Between a lamp's circuit board and the flat aluminium plate that cools it we need a layer that carries 7.5 W across with no more than 2 K of difference and keeps the board's 11.4 V circuits off the metal. From the lamp's centre, the board is a disc of 27 mm radius cut flat at y ±24.8 mm, and two M2 screws pass through it into the plate's supports at x ±22.5 mm; openings for leads in the plate begin at y ±25.7 mm and must stay free. The lamp hangs in a drone, so it vibrates and warms to about 85 °C, and 20,000 are built a year.

Heat has to pass and current must not, so I use a glass-reinforced silicone sheet, 0.5 mm thick, with 3 W/m K and 4 kV. Over the board's 2,200 mm² the step is 7.5 × 0.0005 / (3 × 0.0022) = 0.6 K, well inside 2 K. The glass keeps the sheet from being squeezed out or pierced under the screws.

The outline follows the board and stands out by 0.5 mm all round, so no board edge can touch the plate even when the pad is stuck on slightly off. The flats therefore lie at 25.3 mm, still 0.4 mm short of the lead openings. The two screw holes are 3.2 mm wide.

The sheet is self-adhesive, which holds board and plate together while the screws go in. A flat outline with two holes suits a steel-rule die.

The model, in build123d:

```python
"""Light pad."""

from build123d import *

PILLAR_X = 22.5
LIGHT_R = 27
LIGHT_FLAT = 24.8
LIGHT_PAD_T = 0.5


def pillars():
    return [(PILLAR_X, 0), (-PILLAR_X, 0)]


with BuildPart() as sheet:  # self-adhesive and glass-reinforced, 3 W/m K, 4 kV
    with BuildSketch():
        Circle(LIGHT_R + 0.5)
        Rectangle(3 * LIGHT_R, 2 * LIGHT_FLAT + 1, mode=Mode.INTERSECT)
        with Locations(*pillars()):
            Circle(1.6, mode=Mode.SUBTRACT)
    extrude(amount=LIGHT_PAD_T)

result = sheet.part
```
